Owners of a pool robot reach its filter basket through this hand-opened cover. Positions are in mm: x from the centre, y rearward, z up.

- Shell opening: x ±126 at its widest, front edge at y −156; the top rises from z 228 in front to 276 at y 52.
- Outlet cover, fixed behind the lid: its front edge lies at y 14 between x ±40, and slants back to y 67 at x ±66.
- Hinge: 3 mm pins on the axis y 82, z 272, at x ±72, in gaps 5.3 wide. It opens to 105°, where a fixed stop waits behind the axis.
- Latch: 122 × 40, from y −153 to −113, sliding 4 rearward. Two 6 mm bosses at (±30,−133) reach down through the lid to its bolt. A 6 mm coil spring pushes forward from y −122, on an axis at z 240. When it is latched, the lid's front can still rise 0.4.
- Basket: the grip on its cover, 120 × 16 at y −68, ends at z 230, and two ears at x ±110 reach z 236. It must not rise in use.
- Dropped shut by hand; sun and chlorinated water; no trapped air when it sinks.

A cover that gets dropped shut needs toughness, so I choose PC, in a UV-stabilised grade because the sun embrittles plain PC. It is injection moulded with a 3 mm crowned skin and a 7 mm deep rim.

Two arms, 4.6 mm thick and up to 13 mm high, reach back to the hinge. Their 3.4 mm eyes turn freely on the 3 mm pins, and their backs meet the stop at 105°. Side slides form the eyes.

The latch lies in a pocket with its floor at z 237. Two slots of 6.5 × 10.2 mm let its 6 mm bosses pass and travel the 4 mm, and a short upright behind the spring takes its push.

Under the skin, two ribs about 2 mm thick end at z 230.3. That leaves 0.3 mm over the basket's grip as drawn; nothing else holds the shut lid up, so the ribs come to rest on the grip. The latch's 0.4 mm of play and the eyes' 0.2 mm add about 0.3 mm there, so the basket can rise about 0.6 mm, and no farther. Two 3 mm holes, at the ends of a shallow groove across the top, let air out, but alone they would leave some under the higher rear edge. That pocket would be up to 4 mm deep, the rim's 7 mm less the skin's 3 mm, and the brief allows none. On each side the hinge arm hangs lower than the rim and parts the pocket in two, so two more 3 mm holes go through the skin on each side: at x ±85, y 60, outside the arm, and at x ±68, y 56, between the arm and the notched edge. The corners behind these holes rise less than 1 mm higher, so no more than a few mm³ of air can stay on each side.

CAD program (build123d, mm):

```python
"""Lid."""

import math
from functools import cache
from build123d import *

WALL = 3
DRAFT = 1
SMALL_BOSS = 6
SIDES = (1, -1)  # left, right


def polar(centre, radius, angle):
    return centre[0] + radius * math.cos(math.radians(angle)), centre[1] + radius * math.sin(math.radians(angle))


LID_ROWS = {-160: (244, 243, 239, 229), -108: (251, 250, 247, 240), -76: (255, 255, 254, 248), -33: (260, 262, 263, 258), 13: (265, 268, 272, 267), 72: (268, 276, 281, 275)}  # y: heights at ROW_X
ROW_X = (0, 45, 80, 128)
LID_PLAN = [(62, -154, 150), (121, -147, 29), (123, -80, 500), (118.5, 0, 300), (106, 66, 22), (67, 66, 6), (41, 13, 10)]  # x, y, radius
LID_EDGE, LID_BEVEL, LID_SEAM_Y, LID_VENT = 7, 2.5, -78, (119, 3)
REAR_VENTS = [(85, 60), (68, 56)]  # x, y: outside the hinge arm, and between it and the notched edge
HINGE = (82, 272)
HINGE_X = 72
HINGE_EYE = 3.4
HINGE_ARM = 4.6
LATCH, LATCH_Z, LATCH_TRAVEL, LATCH_SCREWS = (122, -153, -113), 237, 4, [(s * 30, -133) for s in SIDES]
SPRING_Y = (-136, -122)
BASKET_Y = -68
GRIP_Z = 230


def lean(height, draft=DRAFT):
    return abs(height) * math.tan(math.radians(draft))


def level(x=0, y=0, z=0):
    return Plane((x, y, z), x_dir=(1, 0, 0), z_dir=(0, 0, 1))


def axle(side, centre, turn=0):
    """The frame of a hinge eye: z runs outward from the centre plane."""
    return Plane((0, *centre), x_dir=(0, *polar((0, 0), 1, turn)), z_dir=(side, 0, 0))


def turned(profile, at=Plane.XY):
    """A section of (radius, height) points, revolved."""
    return at * Solid.revolve(Face(Wire.make_polygon([(r, 0, z) for r, z in profile])), 360, Axis.Z)


def peg(d, start, end, at=Plane.XY, draft=DRAFT):
    """A round boss or hole, d across at start and narrowing toward end."""
    return turned([(0, start), (d / 2, start), (d / 2 - lean(end - start, draft), end), (0, end)], at)


def rounded(corners, z=0, grow=0):
    """An outline through anticlockwise corners (x, y) or (x, y, radius), moved outward by grow."""
    edges, spots = [], [Vector(c[0], c[1], z) for c in corners]
    ends = []
    for k, corner in enumerate(corners):
        come, go = (spots[k] - spots[k - 1]).normalized(), (spots[(k + 1) % len(spots)] - spots[k]).normalized()
        turn = math.atan2(come.cross(go).Z, come.dot(go))
        out = Vector(come.Y + go.Y, -come.X - go.X).normalized()
        spot = spots[k] + out * (grow / math.cos(turn / 2))
        radius = max(corner[2] + math.copysign(1, turn) * grow, 0.3) if corner[2:] and corner[2] else 0
        reach = radius * abs(math.tan(turn / 2))
        ends.append((spot - come * reach, spot - out * math.copysign(radius / math.cos(turn / 2) - radius, turn), spot + go * reach, radius))
    for before, (start, middle, end, radius) in zip(ends[-1:] + ends, ends):
        edges += [Edge.make_line(before[2], start)] + ([Edge.make_three_point_arc(start, middle, end)] if radius else [])
    return Wire(edges)


def oblong(size, radius=0):
    return [(s * size[0] / 2, t * size[1] / 2, radius) for s, t in ((1, -1), (1, 1), (-1, 1), (-1, -1))]


def prism(corners, start, end, at=Plane.XY, draft=0, grow=0):
    """An outline at start, drawn to end and narrowing by the draft."""
    clockwise = sum(a[0] * b[1] - a[1] * b[0] for a, b in zip(corners, corners[1:] + corners[:1])) < 0
    corners = corners[::-1] if clockwise else corners
    face, way = Face(rounded(corners, start, grow)), Vector(0, 0, end - start)
    if not draft:
        return at * Solid.extrude(face, way)
    return at * Solid.make_loft([face.outer_wire(), rounded(corners, end, grow - lean(end - start, draft))], ruled=True)


def pad(size, start, end, at=Plane.XY, radius=0, draft=DRAFT, grow=0):
    """A rib, block or pocket of that size at start, narrowing toward end."""
    return prism(oblong(size, radius), start, end, at, draft, grow)


def canopy(rows, down=0, base=200):
    """All that lies under a crowned surface through rows of heights."""
    sections = []
    for y, heights in rows.items():
        half = [(x, y, z - down) for x, z in zip(ROW_X, heights)]
        top = [(-x, y, z) for x, y, z in half[:0:-1]] + half
        corners = [top[-1], (ROW_X[-1], y, base), (-ROW_X[-1], y, base), top[0]]
        sections.append(Wire([Edge.make_spline(top), *(Edge.make_line(a, b) for a, b in zip(corners, corners[1:]))]))
    return Solid.make_loft(sections)


@cache
def lid_plan(grow=0):
    """The lid's outline as a prism, with draft."""
    return prism(LID_PLAN + [(-x, y, r) for x, y, r in LID_PLAN[::-1]], 215, 290, draft=DRAFT, grow=grow)


def latch_pocket(t=0):
    return pad((LATCH[0] + 1, 60), LATCH_Z - t, 270, level(0, LATCH[2] + LATCH_TRAVEL + 0.5 - 30), 8, -DRAFT, t)


def hinge_arm(side):
    y, z = HINGE
    outline = [(14, z - 3), (60, z - 9), (y - 9, z - 9), (y + 2, z - 4), (y + 4, z - 2), (y + 4.1, z + 4), (65, z + 4), (64.8, z + 6.2), (13.9, z - 2.2)]
    return prism(outline, -150, 150, Plane.YZ) & pad((HINGE_ARM, 100), z + 7, z - 10, level(side * HINGE_X, 50), draft=0.6)


with BuildPart() as room:
    add(canopy(LID_ROWS, WALL, 190) & lid_plan(-WALL + 0.4))
    add([latch_pocket(WALL), *(pad((2.4, 50), 270, GRIP_Z + 0.3, level(s * 30, BASKET_Y + 8), draft=0.6) for s in SIDES)], mode=Mode.SUBTRACT)
with BuildPart() as lid:
    add(canopy(LID_ROWS) & lid_plan())
    chamfer(lid.faces().sort_by(Axis.Z)[-1].edges(), LID_BEVEL)
    add([canopy(LID_ROWS, LID_EDGE, 180) - lid_plan(-WALL - 0.2) - latch_pocket(WALL + 0.2), room.part], mode=Mode.SUBTRACT)
    add([latch_pocket(), pad((260, 1.8), 230, 270, level(0, LID_SEAM_Y), draft=0) - canopy(LID_ROWS, 1)], mode=Mode.SUBTRACT)
    add([peg(LID_VENT[1], 230, 270, level(s * LID_VENT[0], LID_SEAM_Y), 0) for s in SIDES], mode=Mode.SUBTRACT)  # at the ends of the seam
    add([peg(LID_VENT[1], 230, 290, level(s * x, y), 0) for s in SIDES for x, y in REAR_VENTS], mode=Mode.SUBTRACT)  # they let the air out from under the higher rear edge
    add([hinge_arm(s) for s in SIDES] + [pad((9, 2.4), LATCH_Z - 1, LATCH_Z + 6, level(0, SPRING_Y[1] + 1.2))])
    add([pad((SMALL_BOSS + 0.5, SMALL_BOSS + 0.2 + LATCH_TRAVEL), LATCH_Z + 1, LATCH_Z - 4, level(x, y + LATCH_TRAVEL / 2), 3, 0) for x, y in LATCH_SCREWS], mode=Mode.SUBTRACT)
    add([peg(HINGE_EYE, HINGE_X - 4, HINGE_X + 4, axle(s, HINGE), 0) for s in SIDES], mode=Mode.SUBTRACT)

result = lid.part
```
